On our robot car, each front wheel's steering pivot is held at the top by a cap on two slender pillars. Wheel loads push both caps inwards, 13 N each when standing and 63 N in a knock, and the pillars alone would lean. I need a part that ties left to right.

Datum: the car's centreline at the height of the pillar tops, above the front axle. The four pillars take M3 screws at 5.5 mm ahead and behind, 41 mm to each side. Your part lies on them and the caps lie on top of it, so its ends must be flat and even in thickness. A servo sits 2.5 mm below the pillar tops. Its swinging lever passes 7.5 mm behind the axle line, with a nut that comes down to 4.4 mm above the pillar tops. We build 1,000 cars a year.

The job is to carry a push between two points 82 mm apart, past a servo below and a lever behind. A flat strip does that, laser-cut from 2 mm 6061-T6. It needs no bend, and it stays even in thickness under the caps.

The strip is 12 mm wide, so its edge is 6 mm behind the axle line and 1.5 mm from the lever. The lever's nut passes about 2.4 mm above it. As a strut with free ends it would buckle at about 800 N (π² x 69,000 x 8 / 82²), against 63 N in a knock.

At each end the strip widens to a rounded bar, 19 x 8 mm, that covers both pillars. The holes are 3.4 mm, which lets the M3 screws find their pillars.

The part in FreeCAD (millimetres):

```python
"""Cross brace."""

import math

import FreeCAD as App
import Part
from FreeCAD import Vector

SIDES = (-1, 1)  # right, left
M3_CUT = 3.4
PLATE = 2
PILLAR_Y = 41
PILLAR_PITCH = 11
BRACE_W = 12
BRACE_END_W = 8


def mirrored(*points):
    """Each point on the right and on the left."""
    return [(x, s * y) for x, y in points for s in SIDES]


px = PILLAR_PITCH / 2
hw = BRACE_W / 2
r = BRACE_END_W / 2
tip_x = px + r
end_y = PILLAR_Y + r
# where the straight sides run into the round ends
neck_y = PILLAR_Y - math.sqrt(r**2 - (hw - px) ** 2)

outline = Part.Wire([
    Part.LineSegment(Vector(hw, -neck_y, 0), Vector(hw, neck_y, 0)).toShape(),
    Part.Arc(Vector(hw, neck_y, 0), Vector(tip_x, PILLAR_Y, 0), Vector(px, end_y, 0)).toShape(),
    Part.LineSegment(Vector(px, end_y, 0), Vector(-px, end_y, 0)).toShape(),
    Part.Arc(Vector(-px, end_y, 0), Vector(-tip_x, PILLAR_Y, 0), Vector(-hw, neck_y, 0)).toShape(),
    Part.LineSegment(Vector(-hw, neck_y, 0), Vector(-hw, -neck_y, 0)).toShape(),
    Part.Arc(Vector(-hw, -neck_y, 0), Vector(-tip_x, -PILLAR_Y, 0), Vector(-px, -end_y, 0)).toShape(),
    Part.LineSegment(Vector(-px, -end_y, 0), Vector(px, -end_y, 0)).toShape(),
    Part.Arc(Vector(px, -end_y, 0), Vector(tip_x, -PILLAR_Y, 0), Vector(hw, -neck_y, 0)).toShape(),
])
brace = Part.Face(outline).extrude(Vector(0, 0, PLATE))

for x, y in mirrored((-px, PILLAR_Y), (px, PILLAR_Y)):
    brace = brace.cut(Part.makeCylinder(M3_CUT / 2, PLATE + 2, Vector(x, y, -1)))

result = brace
Part.show(result)
```
